An actuator lifts the brush deck of a scrubbing robot by pushing a lever on one of the deck's links. The lever is a pair of equal pieces, one on each cheek of the link.

- Datum: the link's front pivot, with the link level.
- Each cheek is 3.04 mm stainless sheet. Its upper edge lies 13 mm above the pivot and is straight from 7 mm ahead to 137 mm behind it. The piece is welded there.
- A 10 mm pin joins the pair to the actuator, 66 mm above the pivot.
- The actuator pushes forward with 1,000 N, shared by the two.
- A floor plate lies 93 mm above the pivot; beneath it the lever swings 11° forward and, as the brushes wear, up to 18° back.
- Splashed with detergent. 600 pieces a year.

Each piece takes 500 N at its pin, 53 mm above the weld, so 26.5 N m at the foot. A flat plate in line with the cheek carries that in its own plane. I laser-cut it from the same 3.04 mm 304 sheet as the cheek, so the edges match for the weld.

The foot is 57 mm long and reaches back to 50 mm behind the pivot, because a forward push puts the rear edge in tension. Bending there is 26,500 / 1,646 = 16 MPa, which leaves plenty for an uneven weld. From the foot the rear edge slopes up to a head about 30 mm wide at the pin. The head ends 79 mm above the pivot and clears the floor plate by over 13 mm. The hole is 10.2 mm, so that one pin still passes both pieces after welding.

The model, in build123d:

```python
"""Crank arm."""

from build123d import *

PLATE = 3.04
X = Vector(1, 0, 0)
Z = Vector(0, 0, 1)
LINK_END = 13
CRANK = 66
PIN_D = 10


def spot(at, out=Z, across=None):
    """A place whose z points along out."""
    out = Vector(out).normalized()
    return Plane(at, x_dir=across or (X if abs(out.X) < 1e-6 else Z.cross(out)), z_dir=out).location


def sunk(places, depth):
    return [place * Pos(0, 0, -depth) for place in places]


def rod(d, low, high, places=(Location(),), mode=Mode.ADD):
    with Locations(*sunk(places, -(low + high) / 2)):
        Cylinder(d / 2, abs(high - low), mode=mode)


def holes(places, d, depth):
    rod(d, -depth, 0, places, Mode.SUBTRACT)


def outline(plane, points, radius=0):
    """A sketch of one polygon, its corners rounded."""
    turn = sum(a[0] * b[1] - a[1] * b[0] for a, b in zip(points, points[1:] + points[:1]))
    with BuildSketch(plane) as sketch:
        Polygon(*(points if turn > 0 else points[::-1]), align=None)
        if radius:
            fillet(sketch.vertices(), radius)
    return sketch.sketch


def cross_holes(points, d, half):
    holes([spot((half, y, z), X) for y, z in points], d, 2 * half)


top = CRANK + LINK_END
with BuildPart() as arm:
    extrude(outline(Plane.YZ, [(-7, LINK_END), (50, LINK_END), (LINK_END, top - 6), (7, top), (-7, top), (-LINK_END, top - 6), (-LINK_END, CRANK - 10)]), PLATE / 2, both=True)
    cross_holes([(0, CRANK)], PIN_D + 0.2, PLATE)

result = arm.part
```
